Behind the service opening in a robot's back sits a frame that holds a hatch and a connector panel. Datum: the body's vertical axis at floor level.

- Shell: 3.2 mm thick; outside radius/height 256/277, 246/402, 226/509, 160/807 mm. Opening: 200 mm wide, 312 to 660 mm up, 20 mm corners.
- M4 screws through the shell, square to it: 110 mm to each side, at 345, 490 and 635 mm.
- The hatch fills the opening above 404 mm, flush with the shell. M4 screws: 90 mm to each side, at 432 and 632 mm.
- Connector panel: 168 × 70 × 1.5 mm, upright, its inner face 220 mm behind the axis, centred 358 mm up; M3 at ±78 and ±29 mm.
- A computer tray 147 mm wide passes out through the hatch.
- Threads must survive repeated opening. The visible part is white. 12 a year.

The frame follows a doubly curved wall, yet holds a flat panel and screws that point ten different ways. Sintered PA12 makes that in one piece without tooling; it is then filled and painted.

A 3 mm landing lies against the shell's inside and reaches 12 mm past the opening all round. The hatch closes onto it. Its 158 × 227 mm window passes the tray.

Below 403 mm the frame fills the opening flush with the skin, 0.5 mm clear of the shell's edge. The connector panel sits in a pocket there with 1 mm of play all round. At mid-width the pocket is about 30 mm deep, so plugs are sheltered.

Screws cut straight into nylon would wear, so 13 mm bosses take heat-set M4 inserts in 5.6 mm holes, each square to the skin. The panel's four M3 inserts go into 4 mm holes.

The model, in CadQuery:

```python
"""Hatch frame. Screwed inside the opening: a landing for the hatch, and a sill with the connector panel's pocket."""

import math
import cadquery as cq

BACK = (0, 1, 0)
LEFT = (-1, 0, 0)
SIDES = (1, -1)
BODY_WALL = 3.2
NECK_Z = 1106
BODY = 89, ((256, 277), (246, 402), (226, 509), (160, 807), (95, NECK_Z))
OPENING_W, OPENING_Z, OPENING_R, SILL_Z, LANDING = 200, (312, 660), 20, 403, 12
HATCH_SCREW_X, HATCH_SCREW_Z, FRAME_SCREW_X, FRAME_SCREW_Z = 90, (432, 632), 110, (345, 490, 635)
PANEL_W = 168
PANEL_H = 70
PANEL_Y = 220
PANEL_Z = 358
PANEL_SCREWS = [(x * 78, y * 29) for x in SIDES for y in SIDES]


def polar(radius, angle):
    return radius * math.cos(math.radians(angle)), radius * math.sin(math.radians(angle))


def meridian(profile):
    """The chain of tangent arcs of a profile."""
    heading, points = cq.Vector(*polar(1, profile[0])), profile[1]
    arcs = []
    for start, end in zip(points, points[1:]):
        arc = cq.Edge.makeTangentArc(cq.Vector(*start), heading, cq.Vector(*end))
        heading = arc.tangentAt(1)
        arcs.append(arc)
    return arcs


def radius_at(profile, z):
    arc = next(e for e in meridian(profile) if e.positionAt(0).y <= z <= e.positionAt(1).y)
    centre = arc.arcCenter()
    return centre.x + math.copysign(math.sqrt(arc.radius() ** 2 - (z - centre.y) ** 2), arc.positionAt(0.5).x - centre.x)


def swell(profile, inset=0):
    """The solid of revolution inside a profile, or inside its parallel further in."""

    def point(arc, t):
        p, along = arc.positionAt(t), arc.tangentAt(t)
        return p.x - along.y * inset, p.y + along.x * inset

    arcs = meridian(profile)
    start, end = point(arcs[0], 0), point(arcs[-1], 1)
    outline = cq.Workplane("XZ").moveTo(*start)
    for arc in arcs:
        outline = outline.threePointArc(point(arc, 0.5), point(arc, 1))
    return outline.lineTo(0, end[1]).lineTo(0, start[1]).close().revolve(360, (0, 0, 0), (0, 1, 0))


def rod(place, d, start, end):
    """A cylinder along the z of a place."""
    return cq.Workplane(place).workplane(offset=start).circle(d / 2).extrude(end - start)


def block(place, size, start, end, corner, centre=(0, 0)):
    """An oblong prism along the z of a place that faces back."""
    return (
        cq.Workplane(place)
        .workplane(offset=start)
        .center(*centre)
        .rect(*size)
        .extrude(end - start)
        .edges("|Y")
        .fillet(corner)
    )


def on_body(x, z):
    """The place on the body's back, with z along its normal."""
    r = radius_at(BODY, z)
    y, slope = math.sqrt(r * r - x * x), (radius_at(BODY, z - 5) - radius_at(BODY, z + 5)) / 10
    return cq.Plane(origin=(x, y, z), normal=(x / r, y / r, slope))


REAR = cq.Plane(origin=(0, 0, 0), xDir=LEFT, normal=BACK)
HATCH_SCREWS = [on_body(s * HATCH_SCREW_X, z) for s in SIDES for z in HATCH_SCREW_Z]
FRAME_SCREWS = [on_body(s * FRAME_SCREW_X, z) for s in SIDES for z in FRAME_SCREW_Z]
PANEL = cq.Plane(origin=(0, PANEL_Y, PANEL_Z), xDir=LEFT, normal=BACK)
INSERT = {3: (4, 6), 4: (5.6, 8)}  # hole and length of the heat-set inserts


def service_opening(grow=0):
    """The opening in the back, as a prism."""
    bottom, top = OPENING_Z
    size = OPENING_W + 2 * grow, top - bottom + 2 * grow
    return block(REAR, size, 100, 300, OPENING_R + grow, (0, (bottom + top) / 2))


def sill_opening(grow=0):
    """The part of the opening below the top of the sill."""
    bottom = OPENING_Z[0] - grow
    return (
        cq.Workplane(REAR)
        .workplane(offset=100)
        .center(0, (bottom + SILL_Z) / 2)
        .rect(OPENING_W + 2 * grow, SILL_Z - bottom)
        .extrude(200)
        .edges("|Y")
        .edges("<Z")
        .fillet(OPENING_R + grow)
    )


landing = BODY_WALL + 0.05
within_landing = swell(BODY, landing)

frame = service_opening(LANDING).intersect(swell(BODY)).cut(swell(BODY, landing + 3))
frame = frame.cut(service_opening(2 * LANDING).cut(sill_opening(-0.5)).cut(within_landing))
frame = frame.union(block(PANEL, (PANEL_W + 8, PANEL_H + 8), -8, 50, 7).intersect(swell(BODY, 2)))
frame = frame.cut(block(PANEL, (PANEL_W + 2, PANEL_H + 2), 0, 60, 4))
frame = frame.cut(block(PANEL, (PANEL_W - 26, PANEL_H - 10), -10, 1, 4))
frame = frame.cut(
    block(REAR, (OPENING_W - 42, OPENING_Z[1] - SILL_Z - 30), 100, 300, 12, (0, (OPENING_Z[1] + SILL_Z) / 2))
)
for p in HATCH_SCREWS:
    frame = frame.union(rod(p, 13, -14, -landing - 1))
for p in FRAME_SCREWS:
    frame = frame.union(rod(p, 13, -14, 0).intersect(within_landing))
for p in HATCH_SCREWS + FRAME_SCREWS:
    frame = frame.cut(rod(p, INSERT[4][0], -15, 0))

d, length = INSERT[3]
frame = frame.cut(
    cq.Workplane(PANEL).workplane(offset=-length - 1).pushPoints(PANEL_SCREWS).circle(d / 2).extrude(length + 1)
)

result = frame
```
